A hardened 3.99 mm piston rod needs a guide where it leaves the cylinder of a small air gripper. Datum: the shoulder at the bottom of the guide's seat.
- Seat: 7.00 mm H7 bore in an aluminium body, 4.1 mm deep
- The jaws slide across the mouth of the seat, so nothing may stand out of it
- Behind the shoulder is an open O-ring gland, 5.65 mm across, which this part must close
- Motion: 2.65 mm strokes, greased, five million cycles
- Side load: up to 250 N when a jaw is blocked, acting on the rod's head up to 8.4 mm ahead of the shoulder, otherwise small
- With that side load comes 188 N along the rod, 5.8 mm off its axis, which tilts the rod the same way
- Play on the rod: 0.01 to 0.02 mm

A hardened rod in short greased strokes suits phosphor bronze, turned and reamed from bar.

The bush is 4.0 mm long, so it fills the seat and still lies 0.1 mm below the jaws. After the bore's chamfers, 250 N on 3.7 × 4 mm is about 17 MPa on average. But the load acts 6.4 mm ahead of the bush's middle, a moment of 1600 N·mm, and the 188 N off the rod's axis adds 1090 N·mm. Together they raise the pressure at the front edge to about 310 MPa. Bronze bar that yields at 300 MPa would give there, so the bar must be ordered hard-drawn with a yield strength of at least 400 MPa, which CuSn8 reaches in this size. The edge then stands this at rest, but it is far too much to run on and should occur only when a jaw is blocked. The outside is 7.03 mm, a 0.03 mm press fit that needs no other fastening, and the end face shuts the gland.

Pressing in closes the bore a little, so the 4.00 mm is sized with a pin afterwards. Both ends have the same chamfers, 0.3 mm outside and 0.15 mm inside, and the fitter cannot put it in the wrong way round.

The part in CadQuery (millimetres):

```python
"""Rod bush."""

import cadquery as cq

ENTRY = 0.3
BUSH_ID = 4.0
BUSH_SEAT_D = 7.0
BUSH_L = 4.0
BUSH_PRESS, BUSH_BREAK = 0.03, 0.15
BUSH_OD = BUSH_SEAT_D + BUSH_PRESS

# both ends are alike; the bore is sized with a pin once the bush is pressed in
result = (
    cq.Workplane("XY")
    .circle(BUSH_OD / 2)
    .circle(BUSH_ID / 2)
    .extrude(BUSH_L)
    .edges("%CIRCLE")
    .edges(cq.selectors.RadiusNthSelector(0))
    .chamfer(BUSH_BREAK)
    .edges("%CIRCLE")
    .edges(cq.selectors.RadiusNthSelector(-1))
    .chamfer(ENTRY)
)
```
